Two M8 screws pull the tail drum of a belt conveyor outward to tension the belt. Each needs an abutment on the steel side plate next to it.

- Side plate: 8 mm thick, with a straight upright end 34 mm high. The abutment joins its outer face, flush with that end.
- Screw: it runs along the plate, 12 mm outside its outer face and 1 mm above the middle of the straight end. Its head, 13 mm across flats, bears on the outer side with 600 N and is turned by spanner.
- Pushing back: the screw must also push the drum in, so a self-locking nut 9.2 mm high sits on it behind the abutment, with 0.2 mm of play.
- Room: at full travel the drum's axle comes within 18 mm of the plate's end.
- Surroundings: dry, with wood dust. The joint with the plate is permanent.
- Volume: 200 a year, one design for left and right.

The room behind the abutment decides its thickness. Of the 18 mm up to the axle, nut and play take 9.4, so 8.6 mm are left. The lug is cut from 8 mm S235.

It is a small block, 30 mm high and 24 mm wide, laser-cut and welded to the side plate along its 30 mm edge. That height fits on the plate's 34 mm straight end.

The 8.5 mm hole is drilled 12 mm from the welded edge and in the middle of the height. The lug is therefore the same on both sides of the conveyor. The corners of the screw's head stay 4.5 mm from the plate, so it can turn.

The screw bends the lug at its root: 600 N × 12 mm = 7.2 N m on a section of 30 × 8 mm, which gives 7,200 / 320 = 23 MPa. That is about a tenth of what S235 bears before it yields.

The weld is loaded harder. Flush with the plate's end, the lug takes no fillet on the head's side. Behind it the nut turns with the screw, its corners 4.5 mm from the plate, so the fillet there stays at 3 mm. The lug's two 8 mm ends get 4 mm fillets, with a throat of 2.8 mm. These carry the bending even alone: 2 × 2.8 × 8² / 6 = 60 mm³, and 7,200 / 60 = 120 MPa, about half of what S235 bears.

The two free corners are rounded to 5 mm. The lug is painted together with the plate after welding.

CAD program (CadQuery, mm):

```python
"""Tail lug, laid flat: x is its height, y points away from the side plate, and the screw runs along z.

The origin is the middle of the hole, on the face that the screw's head bears on.
"""

import cadquery as cq

EAR_R = 5
BED_W = 140
WEB = BED_W / 2
SPINDLE_BORE = 8.5
TAIL_PLATE_T = 8
TAIL_LUG = (30, 24, 8)
TAIL_SCREW_Y = 90


def make_tail_lug():
    return (
        cq.Workplane("XY", origin=(0, WEB + TAIL_PLATE_T - TAIL_SCREW_Y, 0))
        .box(*TAIL_LUG, centered=(True, False, False))
        .translate((0, 0, -TAIL_LUG[2]))
        .edges("|Z and >Y")
        .fillet(EAR_R)
        .cut(cq.Workplane("XY").circle(SPINDLE_BORE / 2).extrude(-TAIL_LUG[2]))
    )


result = make_tail_lug()
```
